Twelve silicone balls carry a drone's 2 kg camera gimbal, and this plate is the fixed floor under them. It is screwed to the ends of four M4 posts, at (±36, -30) and (±32, 27) from the pan axis. The balls have 8 mm necks and sit in threes on 25 mm circles about (±55, ±46), at 40°, 160° and 280° in one quadrant, mirrored in the rest.

A 60 mm motor hangs on the pan axis with its top only 1 mm below the plate, and must be free to bounce up into it. A 6 mm stop post passes through at (0, 42). Both belong to the gimbal and sway 3.5 mm any way. Landings reach 20 g. Plan on 40 pieces a year, used outdoors.

The middle of this plate has to be open, so the load runs round a ring. The motor needs a 67 mm bore, and a 98 mm disc leaves 15.5 mm of ring, with 6 mm between the bore and the nearest post's hole. The stop post gets a 13 mm slot that opens into the bore, inside a 28 mm wide lug.

Arms 30 mm wide lead to round pads, 45 mm across, for the balls. At 20 g each pad takes about 98 N. The weakest section runs through a front post's hole, 25 mm from the pad's centre, where 25.5 mm of a 1.9 mm sheet sees 98 x 25 / (25.5 x 1.9² / 6) = 160 MPa. 6061-T6 takes that without staying bent, so no stronger alloy is called for.

The posts need only 4.5 mm holes. Everything is one laser-cut outline, tumbled and anodised.

The part in CadQuery (millimetres):

```python
"""Lower damper plate. Hangs on the posts."""

import math
import cadquery as cq

SHEET = 1.9
M4_CLEAR = 4.5
PAN_MOTOR_D = 60
POST_D = 6
HANG_FRONT = (36, -30)
HANG_REAR = (32, 27)
HANG_POSTS = [(side * x, y) for x, y in (HANG_FRONT, HANG_REAR) for side in (-1, 1)]
DAMPER_GROUP, DAMPER_RING, DAMPER_ARM, DAMPER_SWAY = (55, 46), 25, 30, 3.5
DAMPER_D = 20
DAMPER_NECK = 8
PAN_STOP_RADIUS = 42


def ring_of(circle, count, start=0):
    angles = [math.radians(start + 360 / count * k) for k in range(count)]
    return [(circle / 2 * math.cos(a), circle / 2 * math.sin(a)) for a in angles]


DAMPERS = [(i * (DAMPER_GROUP[0] + x), j * (DAMPER_GROUP[1] + y)) for i in (-1, 1) for j in (-1, 1) for x, y in ring_of(DAMPER_RING, 3, 40)]


def damper_plate(middle_d, lug_w):
    """A cross with a pad for three dampers at each end, and a lug at the pan stop."""
    ends = [(i * DAMPER_GROUP[0], j * DAMPER_GROUP[1]) for i, j in ((-1, -1), (1, 1), (-1, 1), (1, -1))]
    arm_length = 2 * math.hypot(*DAMPER_GROUP) + DAMPER_ARM
    arm_angle = math.degrees(math.atan2(DAMPER_GROUP[1], DAMPER_GROUP[0]))

    middle = cq.Workplane("XY").circle(middle_d / 2).extrude(SHEET)
    arm = cq.Workplane("XY").slot2D(arm_length, DAMPER_ARM, arm_angle).extrude(SHEET)
    lug = (
        cq.Workplane("XY")
        .center(0, PAN_STOP_RADIUS / 2)
        .slot2D(PAN_STOP_RADIUS + lug_w, lug_w, 90)
        .extrude(SHEET)
    )
    pads = cq.Workplane("XY").pushPoints(ends).circle(DAMPER_RING / 2 + DAMPER_D / 2).extrude(SHEET)

    return (
        middle.union(arm)
        .union(arm.mirror("YZ"))
        .union(lug)
        .union(pads)
        .edges("|Z")
        .fillet(2)
        .pushPoints(DAMPERS)
        .circle(DAMPER_NECK / 2)
        .cutBlind(SHEET)
    )


stop_slot_w = POST_D + 2 * DAMPER_SWAY

result = (
    damper_plate(98, 28)
    .pushPoints([(0, 0)])
    .circle(PAN_MOTOR_D / 2 + DAMPER_SWAY)
    .cutBlind(SHEET)
    .pushPoints([(0, PAN_STOP_RADIUS / 2)])
    .slot2D(PAN_STOP_RADIUS + stop_slot_w, stop_slot_w, 90)
    .cutBlind(SHEET)
    .pushPoints(HANG_POSTS)
    .circle(M4_CLEAR / 2)
    .cutBlind(SHEET)
)
```
